- Last stop for a robot's forearm, which swings level under the inner arm. Heights are from the inner arm's underside.
- Held in a block inside the arm: bore 30 mm, 35 mm deep, mouth 70 mm up, with an M8 thread in its floor.
- On its way down it passes freely through a hole of 62 mm in the arm's 8 mm bottom plate.
- The forearm's top edge passes 7 mm below the underside. Its side pushes on the pin 125 mm from the elbow's axis, through a bought sleeve of 29 x 42 x 24 mm that must sit wholly below the arm.
- It must stay straight under the elbow drive's peak of 1,000 N m.
- In an unbraked crash it must take 260 J without breaking off.
- It is changed from below, with the arm in place.
- 200 a year, plus spares.

Staying straight in service and bending in a crash both come down to one diameter in a ductile steel, so I turn the pin from S355 and leave it soft.

It hangs 25 mm below the arm. That gives the 24 mm sleeve its place and 18 mm of overlap with the forearm, centred 16 mm down. The force at the drive's peak is 1,000 / 0.125 = 8 kN, and its lever to the block is 70 + 16 = 86 mm. On a 29.9 mm shank with a 9 mm bore, of 2,600 mm³, that is 265 MPa, below the 345 MPa at which S355 of this thickness yields. In a crash the pin yields fully at about 2,170 N m on the elbow, so 260 J bend it through some 7° of forearm travel.

The length is 25 + 70 + 35 = 130 mm. One long M8 screw goes up through the bore. Its head sits in a counterbore 11 mm deep in the lower end, in easy reach of a key.

CAD program (CadQuery, mm):

```python
"""Elbow stop pin, upright; z = 0 is its lower end, 25 mm below the inner arm's underside."""

import cadquery as cq

CLEAR = {3: 3.4, 4: 4.5, 5: 5.5, 6: 6.6, 8: 9, 10: 11, 12: 13.5, 14: 15.5, 16: 17.5, 20: 22}
COUNTERBORE = {6: (11, 6.5), 8: (15, 9), 10: (18, 11)}
PIN_D = 30
PIN_L = 130
PIN_SINK = 11

PIN_SHANK = PIN_D - 0.1

pin = (
    cq.Workplane("XY")
    .circle(PIN_SHANK / 2)
    .extrude(PIN_L)
    .faces("<Z or >Z")
    .edges()
    .chamfer(1)
    .faces("<Z")
    .workplane(origin=(0, 0, 0))
    .cboreHole(CLEAR[8], COUNTERBORE[8][0], PIN_SINK)
)

result = pin
```
